Two cameras on a greenhouse robot sit on a mast of two posts, which stands on a turning steel plate. Design the base that joins the posts to that plate. The datum is the middle of a row of holes in the plate.

- Row: three holes for M6 at -60, 0 and +60 mm, and two for 5 mm dowels at -78 and +78 mm.
- Posts: 20 mm square tube, welded on at -90 and +90 mm along the row and 32 mm outboard of it, with a 2 mm panel across their outboard faces.
- The turning plate ends 44 mm outboard of the row.
- Load: someone pushes with 100 N at 590 mm height, from any side.
- The mast must go back to the same place after removal, or the cameras need calibrating again. 50 a year.

Cameras that keep their calibration need a located base, so two 5 mm dowel holes are reamed in line with the screws, 156 mm apart. The three 6.6 mm screw holes only clamp.

The plate is 226 mm long, which carries it 13 mm past the posts' outer faces for the welds. It is 60 mm wide: 44 mm outboard of the screws, flush with the turning plate and the panel, and 16 mm inboard.

A push of 100 N at 590 mm gives 59 N m. The weakest line is the hole row, where 226 - 3 x 6.6 - 2 x 5 = 196 mm of steel remains. At 5 mm thickness that is 817 mm³ and 72 MPa, fine for S235. The 16 mm side is the poor lever: the screws share 59 N m / 16 mm = 3.7 kN, about 1.2 kN each, which M6 takes.

It is cut by laser and welded to the posts.

The part in FreeCAD (millimetres):

```python
"""Mast foot. The middle of the hole row lies at x = 197, y = 0; x points outboard, y runs along the row, and the underside is z = 0."""

import FreeCAD as App
import Part
from FreeCAD import Vector

CLEAR = {2.5: 2.9, 3: 3.4, 4: 4.5, 5: 5.5, 6: 6.6, 8: 9, 10: 11}
PLATE_RIGHT = 241
MAST_FOOT_T, MAST_FOOT_W, MAST_FOOT_L, MAST_SCREW_X, MAST_SCREWS = 5, 60, 226, 197, (-60, 0, 60)
DOWEL_D = 5
DOWN = Vector(0, 0, -1)


def holes(places, d, depth):
    """Cutters for holes from each place along -z."""
    return [Part.makeCylinder(d / 2, depth + 0.5, place + Vector(0, 0, 0.5), DOWN) for place in places]


MAST_HOLES = [Vector(MAST_SCREW_X, y, MAST_FOOT_T) for y in MAST_SCREWS]
MAST_DOWELS = [Vector(MAST_SCREW_X, side * (MAST_SCREWS[-1] + 18), MAST_FOOT_T) for side in (-1, 1)]

foot = Part.makeBox(MAST_FOOT_W, MAST_FOOT_L, MAST_FOOT_T, Vector(PLATE_RIGHT - MAST_FOOT_W, -MAST_FOOT_L / 2, 0))
corners = [e for e in foot.Edges if e.BoundBox.ZLength > MAST_FOOT_T / 2]
foot = foot.makeFillet(3, corners)
foot = foot.cut(holes(MAST_HOLES, CLEAR[6], MAST_FOOT_T + 1))
foot = foot.cut(holes(MAST_DOWELS, DOWEL_D, MAST_FOOT_T + 1))

result = foot
Part.show(result)
```
